This is the cover of a 21 g indoor toy quadcopter. It hides the electronics and shows the player which end is the nose. Datum: the floor under the craft's centre, z up, nose toward -y; millimetres.

- Rests on four duct lips: tops at z = 23, outer radius 18.6, centres at (±23.5, ±23.5).
- Held by two frame pins along ±x at y = 0, z = 17.3: 1.4 diameter, ends at x = ±20.9 with the top edge bevelled by 0.4, and 2.2 shoulders up to ±20.2.
- A frame slot at (0, 22), 1.1 wide in x and 2.2 long, open at z = 23, may locate it.
- Clears four screw heads, 2.7 in diameter at (±18, 0) and (0, ±18), up to z = 21.4, an antenna wire reaching up to z = 26.3 along x = 0 from y = -14 to 13, and power leads arching to z = 25.4 between y = 12 and 20.
- Leaves the 15.5 radius rotor discs open.
- Stays below z = 40.
- Goes on from above without tools, one way round only, and must not rattle.
- Survives 2 m falls; 200,000 a year.

The cover needs a bright, directional shape and its own springs, in large numbers. Injection-moulded ABS gives both and takes red paint. The wall is 0.95 mm to save weight.

A rounded body, two winglets and a stepped tail rising to z = 35 show the heading. Four small feet reach z = 22.85, 0.15 mm below the lip tops, so they stay pressed on and the cover cannot rock. The winglets are relieved by 0.3 mm over the lips, which leaves room to push the lugs past their pins.

Each lug is 1 mm thick and 4 mm wide, with a 1.8 mm hole whose lower edge bears under the pin. It must spring 0.6 mm over about 8 mm: 1.5 x 1 x 0.6 / 8² = 1.4 % strain, which ABS bears for occasional removal. A chamfer leads it on.

The tapered key, 0.9 x 2 mm, enters the tail slot and guides both lugs. Back to front, the nose, whose edge is at z = 21, lands on the slot's rim at z = 23 and the lugs cannot snap, so the cover fits one way only.

The model, in FreeCAD:

```python
"""Canopy."""

import math
import FreeCAD as App
import Part
from FreeCAD import Vector

PITCH = 47
WALL = 0.7
DRAFT = 0.75
RIM_Z = 23
THROAT_R, LIP_R, LIP_FLAT = 16, 18.6, 0.5
PIN_D = 1.4
PIN_Z = 17.3
KEY_Y = 22
KEY_L = 2
KEY_T = 0.9
KEY_Z = 20.3
SKIN, SLANT = 0.95, 1.3  # the wall, and how much wider a leaning wall is in plan
HULL_ROWS = [
    (-23.7, 1.9, 19.5, 20.1, 0.9),
    (-23.2, 2.7, 19.5, 21.7, 0.9),
    (-22.3, 3.6, 19.6, 23.3, 0.9),
    (-20.8, 4.6, 19.9, 24.7, 0.9),
    (-18.5, 6.2, 20.6, 26.2, 0.9),
    (-15.5, 7.8, 21.5, 27.7, 0.85),
    (-12.0, 9.4, 22.2, 29.2, 0.85),
    (-8.0, 10.3, 22.6, 30.5, 0.8),
    (-4.0, 10.7, 22.8, 31.3, 0.75),
    (0.0, 10.9, 22.8, 31.7, 0.7),
    (4.0, 10.8, 22.8, 31.5, 0.7),
    (8.0, 10.3, 22.8, 30.9, 0.65),
    (12.0, 9.1, 22.8, 30.0, 0.55),
    (15.5, 7.1, 22.8, 29.1, 0.45),
    (19.0, 5.2, 22.8, 28.2, 0.4),
    (22.5, 3.4, 22.8, 27.3, 0.4),
]
COCKPIT = ((0, -21.5), (2.4, -20.8), (4.6, -18.6), (6.5, -15.0), (7.8, -10.6), (8.4, -5.2), (7.8, 0.2), (5.6, 4.0), (2.8, 5.9), (0, 6.4))
HOOP = ((0, -19), (4.6, -17.6), (7.4, -13.0), (8.8, -7.4), (9.1, -1.6), (8.1, 3.2), (5.7, 7.0), (2.8, 9.4), (0, 10.2))
COCKPIT_RISE, HOOP_RISE = 0.2, 0.45
DECK_Z, SKIRT_Z, NOSE_Z, NOTCH_X, WING_EDGE = 26.5, 23.8, 21, 19.3, 0.4
WING_TOP = [(7.6, -12.5), (15.6, -5.2), (26.2, -4.3), (29.4, 3.2), (26.0, 3.4), (15.5, 6.0), (5.9, 14.0)]
WING_FOOT = [(8.2, -13.3), (17.0, -7.9), (27.1, -5.8), (30.0, 3.6), (26.0, 5.6), (15.9, 7.0), (6.4, 14.6)]
SCOOP, SCOOP_Z, SCOOP_SLOPE = [(13.6, 0.5), (22.7, -0.6), (28.5, 6.0), (28.5, 10), (13.2, 10)], 26.25, 11
WING_DROP = [(27.6, RIM_Z), (30.4, 21.9)]
WING_ROOM = 0.3  # a relief under the winglets keeps them off the lips, so that the lugs can be pressed past their pins
ROOT_ROWS = [(20.6, 5.0, 2.4, 28.2), (24.0, 4.1, 2.2, 28.2)]
TAIL_HALF, SPINE_HALF, SPINE_RISE, RAIL_EDGE = 2.4, 1.8, 0.35, 0.25  # the spine narrows toward the tip, between two rounded rails
STEP_ARCH, STEP_R = 0.3, 6  # the steps' risers are hollow in plan
TAIL_STEPS = [(23.4, 28.6), (25.3, 28.6), (25.9, 29.7), (27.0, 29.7)]
TAIL_BACK = [(30.2, 31.4), (33.3, 34.1), (36.4, 35.0)]
FOOT_Y, FOOT_L, FOOT_PRESS = 14, 2, 0.15  # the skirt comes down in four feet that press on the duct lips, so the canopy cannot rock
FEET = [[(y + way * (FOOT_L / 2 + out), z) for way, out, z in ((-1, 0.5, SKIRT_Z), (-1, 0, RIM_Z - FOOT_PRESS), (1, 0, RIM_Z - FOOT_PRESS), (1, 0.5, SKIRT_Z))] for y in (-FOOT_Y, FOOT_Y)]
SKIRT_LINE = [(-20.6, NOSE_Z), (-20.4, 23.2), *FEET[0][1:], *FEET[1], (24.5, SKIRT_Z)]
TAIL_BELLY = [(29, 25.7), (33, 29.6), (37.5, 32.6)]
LUG_X, LUG_T, LUG_W, LUG_Z, LUG_HOLE = 20.3, 1, 4, 15.1, 1.8
LUG_HOLE_Z = PIN_Z + (LUG_HOLE - PIN_D) / 2  # the hole's lower edge bears on the pin


def lean(height, angle=DRAFT):
    """How far a drafted face moves over a height."""
    return height * math.tan(math.radians(angle))


def polygon(points):
    """A closed outline through the points."""
    return Part.makePolygon(points + points[:1])


def spline(points, **options):
    """A smooth edge through the points."""
    curve = Part.BSplineCurve()
    curve.interpolate(points, **options)
    return curve.toShape()


def grow(outline, distance):
    """A closed outline moved outward, its corners kept sharp."""
    return Part.Face(outline).makeOffset2D(distance, 2).Wires[0]


def mirrored(shape):
    """The shape's twin on the other side of the middle plane."""
    return shape.mirror(Vector(0, 0, 0), Vector(1, 0, 0))


def extrude_both(face, amount):
    """A face at x = 0 extruded by an amount to either side."""
    right = face.extrude(Vector(amount, 0, 0))
    left = face.extrude(Vector(-amount, 0, 0))
    return right.fuse(left).removeSplitter()


def wedge(x, y, z, angle_x, angle_y):
    """A block over the spans x and y that widens from the first z to the second by two draft angles."""
    sections = []
    for level in z:
        rise = abs(level - z[0])
        dx, dy = lean(rise, angle_x), lean(rise, angle_y)
        sections.append(polygon([
            Vector(x[0] - dx, y[0] - dy, level),
            Vector(x[1] + dx, y[0] - dy, level),
            Vector(x[1] + dx, y[1] + dy, level),
            Vector(x[0] - dx, y[1] + dy, level),
        ]))
    return Part.makeLoft(sections, True, True)


def hull(inset):
    """The egg-shaped fuselage, its skin moved inward by inset. It runs on below the skirt."""
    sections = []
    for k, (y, half, foot, crown, full) in enumerate(HULL_ROWS):
        before, after = HULL_ROWS[max(k - 1, 0)], HULL_ROWS[min(k + 1, len(HULL_ROWS) - 1)]
        spread, climb = ((after[i] - before[i]) / (after[0] - before[0]) for i in (1, 3))
        shift = inset * climb / math.hypot(1, climb)
        half += spread * shift - inset * math.hypot(1, spread)
        high = crown - inset / math.hypot(1, climb) - foot
        waist = 0.3 + full / 2
        side = [(half, foot), (0.98 * half, foot + waist * high), (full * half, foot + (1.6 - waist / 2) * high)]
        poles = [Vector(x, y + shift, z) for x, z in side] + [Vector(-x, y + shift, z) for x, z in side[::-1]]
        arch = Part.BezierCurve()
        arch.setPoles(poles)
        sections.append(Part.Wire([arch.toShape(), Part.makeLine(poles[-1], poles[0])]))
    return Part.makeLoft(sections, True, False, False, 8)


def upright(half_outline):
    """A column through the fuselage, on a smooth outline in plan of which the half at +x is given."""
    outline = [*half_outline, *[(-x, y) for x, y in half_outline[-2:0:-1]]]
    edge = spline([Vector(x, y, RIM_Z) for x, y in outline], PeriodicFlag=True)
    return Part.Face(Part.Wire([edge])).extrude(Vector(0, 0, 12))


def scoop(inset):
    """The sloping recess along the rear edge of the winglet at +x."""
    outline = polygon([Vector(x, y, RIM_Z) for x, y in SCOOP])
    if inset:
        outline = grow(outline, inset)
    column = Part.Face(outline).extrude(Vector(0, 0, 5))
    front, rear, top = -5, 15, RIM_Z + 10
    floor = (SCOOP_Z - inset) / math.cos(math.radians(SCOOP_SLOPE))  # SCOOP_Z is measured square to the slope
    above = polygon([
        Vector(0, front, floor - lean(front, SCOOP_SLOPE)),
        Vector(0, rear, floor - lean(rear, SCOOP_SLOPE)),
        Vector(0, rear, top),
        Vector(0, front, top),
    ])
    return column.common(Part.Face(above).extrude(Vector(40, 0, 0)))


def wings(inset):
    """Both winglets as one deck, its skin moved inward by inset."""
    sections = []
    for z in (NOSE_Z, DECK_Z - inset):
        t = (z - RIM_Z) / (DECK_Z - RIM_Z)
        p = [Vector(a[0] + (b[0] - a[0]) * t, a[1] + (b[1] - a[1]) * t, z) for a, b in zip(WING_FOOT, WING_TOP)]
        q = [Vector(-v.x, v.y, v.z) for v in p]
        outline = Part.Wire([
            Part.Arc(p[0], p[1], p[2]).toShape(),
            Part.makeLine(p[2], p[3]),
            Part.makeLine(p[3], p[4]),
            Part.Arc(p[4], p[5], p[6]).toShape(),
            Part.makeLine(p[6], q[6]),
            Part.Arc(q[6], q[5], q[4]).toShape(),
            Part.makeLine(q[4], q[3]),
            Part.makeLine(q[3], q[2]),
            Part.Arc(q[2], q[1], q[0]).toShape(),
            Part.makeLine(q[0], p[0]),
        ])
        if inset:
            outline = grow(outline, -SLANT * inset)
        sections.append(outline)
    deck = Part.makeLoft(sections, True, True)
    if not inset:
        rounded = []
        for e in deck.Edges:
            c = e.CenterOfMass
            if c.z > NOSE_Z + 1 and abs(c.x) > (27 if c.y > 0 and c.z < DECK_Z - 1 else 12):
                rounded.append(e)
        deck = deck.makeFillet(WING_EDGE, rounded)
    recess = scoop(inset)
    return deck.cut(recess).cut(mirrored(recess))


def tail_blade(half, sunk, short, ahead=0):
    """The stepped, swept blade of the tail, 2 x half wide: its back lies sunk below the spine, it ends short of the tip and reaches ahead into the root."""
    low, (end_y, end_z) = RIM_Z - 1, TAIL_BACK[-1]
    steps = [(y + sunk - (0 if k else ahead), z - sunk) for k, (y, z) in enumerate(TAIL_STEPS)]
    back = [(y + 0.65 * sunk, z - 0.75 * sunk) for y, z in TAIL_BACK[:-1]] + [(end_y - short, end_z - sunk)]
    line = [back[-1], (back[-1][0] + lean(end_z - low, 5), low), (steps[0][0] - lean(steps[0][1] - low, 25), low), *steps]
    edges = Part.makePolygon([Vector(0, y, z) for y, z in line]).Edges
    edges.append(spline([Vector(0, y, z) for y, z in [steps[-1], *back]], InitialTangent=Vector(0, 1, 0), FinalTangent=Vector(0, 1, 0)))
    blade = extrude_both(Part.Face(Part.Wire(edges)), TAIL_HALF + 1)
    return blade.common(wedge((-half, half), (0, 2 * end_y), (low, end_z + 1), -DRAFT, 0))


def back_edges(blade):
    """The two long edges of a tail blade's swept back."""
    return [e for e in blade.Edges if not isinstance(e.Curve, Part.Line) and e.Length > 5 and abs(e.CenterOfMass.x) > 1]


def step_arch(y, z, angle):
    """What hollows the riser whose foot is at y and z, leaning back by an angle."""
    return Part.makeCone(STEP_R, STEP_R + lean(8, angle), 8, Vector(0, y + STEP_ARCH - STEP_R, z))


def tail(inset):
    """The tail's flared root and its blade with the raised spine, the skin moved inward by inset."""
    rails = tail_blade(TAIL_HALF - inset, SPINE_RISE + inset, 0.1 + inset, 2 * inset)
    if not inset:
        rails = rails.makeFillet(RAIL_EDGE, back_edges(rails))
    sections = []
    for (y, skirt, half, top), inward in zip(ROOT_ROWS, (1, -1)):
        flare = (skirt - half) / (top - SKIRT_Z)
        side = [(skirt + flare * (SKIRT_Z - RIM_Z) - SLANT * inset, RIM_Z), (half + (flare - SLANT) * inset, top - inset)]
        sections.append(polygon([Vector(x, y + inward * inset, z) for x, z in side + [(-x, z) for x, z in side[::-1]]]))
    part = Part.makeLoft(sections, True, True).fuse(rails)
    if not inset:
        # each side of the spine is a block that leans inward, and the spine is what the two share
        side = [(TAIL_HALF - 0.1, TAIL_STEPS[0][0] - 1), (SPINE_HALF, TAIL_BACK[-1][0] + 1)]
        foot = polygon([Vector(x, y, SKIRT_Z) for x, y in side + [(-5, y) for _, y in side[::-1]]])
        height = TAIL_BACK[-1][1] + 1 - SKIRT_Z
        block = Part.Face(foot).extrude(Vector(-lean(height), 0, height))
        spine = block.common(mirrored(block)).common(tail_blade(TAIL_HALF, 0, 0))
        spine = spine.makeFillet(RAIL_EDGE, back_edges(spine))
        part = part.fuse(spine)
        root_y, _, _, root_top = ROOT_ROWS[0]
        for y, z, angle in ((root_y, RIM_Z, DRAFT), (TAIL_STEPS[0][0] - lean(TAIL_STEPS[0][1] - root_top, 25), root_top, 25), (*TAIL_STEPS[1], 10)):
            part = part.cut(step_arch(y, z, angle))
    return part


def under_skirt():
    """All that lies below the canopy's lower edge."""
    line = [(60, TAIL_BELLY[-1][1]), (60, 0), (-60, 0), (-60, NOSE_Z), *SKIRT_LINE]
    edges = Part.makePolygon([Vector(0, y, z) for y, z in line]).Edges
    belly = [Vector(0, y, z) for y, z in [SKIRT_LINE[-1], *TAIL_BELLY]]
    edges += [spline(belly), Part.makeLine(belly[-1], Vector(0, 60, TAIL_BELLY[-1][1]))]
    part = extrude_both(Part.Face(Part.Wire(edges)), 60)
    # the winglets' outer ends come down to the height of the duct lips, and are relieved where they cross them; the relief runs out toward the front edge
    outline = [(NOTCH_X - 0.6, SKIRT_Z + 1), (NOTCH_X, RIM_Z), *WING_DROP, (60, WING_DROP[-1][1]), (60, SKIRT_Z + 1)]
    drop = Part.Face(polygon([Vector(x, -11, z) for x, z in outline])).extrude(Vector(0, 22, 0))
    drop = drop.common(wedge((-61, 61), (-10, 10), (NOSE_Z, SKIRT_Z + 1), 0, 10))
    relief = wedge((0, WING_DROP[0][0] - WING_ROOM), (-11, 11), (RIM_Z + WING_ROOM, RIM_Z), 45, 0)
    relief = relief.cut(Part.makeCone(THROAT_R + WALL, LIP_R - LIP_FLAT, WING_ROOM, Vector(PITCH / 2, -PITCH / 2, RIM_Z)))
    drop = drop.cut(relief)
    return part.cut(drop).cut(mirrored(drop))


def canopy_outside():
    """Fuselage, cockpit bubble, the hoop behind it, winglets and tail as one solid."""
    cockpit = upright(COCKPIT)
    whole = hull(0)
    whole = whole.fuse(cockpit.common(hull(-COCKPIT_RISE)))
    whole = whole.fuse(upright(HOOP).cut(cockpit).common(hull(-HOOP_RISE)))
    whole = whole.fuse(wings(0))
    return whole.fuse(tail(0))


def canopy_room():
    """The hollow under the canopy"""
    return hull(SKIN).fuse(wings(SKIN)).fuse(tail(SKIN))


def canopy_lugs():
    """Two springy lugs with a lead-in, whose holes snap over the frame's pins."""
    top = DECK_Z - SKIN / 2 - 0.4
    lug = wedge((LUG_X, LUG_X + LUG_T), (-LUG_W / 2, LUG_W / 2), (LUG_Z, top), 0.5, 2)
    lead_in = [e for e in lug.Edges if e.CenterOfMass.z < LUG_Z + 0.01 and e.CenterOfMass.x < LUG_X + 0.01]
    lug = lug.makeChamfer(0.55, lead_in)
    lug = lug.cut(Part.makeCylinder(LUG_HOLE / 2, LUG_X + 2, Vector(0, 0, LUG_HOLE_Z), Vector(1, 0, 0)))
    return lug.fuse(mirrored(lug))


def canopy_key():
    """A tapered key under the tail's root. It guides the lugs onto their pins; back to front, the nose lands on its slot and the lugs stay open."""
    top, waist = ROOT_ROWS[0][3] - SKIN / 2, RIM_Z - 1.2
    side = [(KEY_L / 2 - 0.7, KEY_Z), (KEY_L / 2, waist), (KEY_L / 2 + lean(top - waist, 0.5), top)]
    outline = polygon([Vector(-KEY_T, KEY_Y + y, z) for y, z in side + [(-y, z) for y, z in side[::-1]]])
    key = Part.Face(outline).extrude(Vector(2 * KEY_T, 0, 0))
    return key.common(wedge((-KEY_T / 2, KEY_T / 2), (0, 2 * KEY_Y), (KEY_Z, top), 0.5, 0))


def make_canopy():
    canopy = canopy_outside()
    canopy = canopy.cut(under_skirt())
    canopy = canopy.cut(canopy_room())
    canopy = canopy.fuse(canopy_lugs())
    canopy = canopy.fuse(canopy_key())
    return canopy.removeSplitter()


result = make_canopy()
Part.show(result)
```
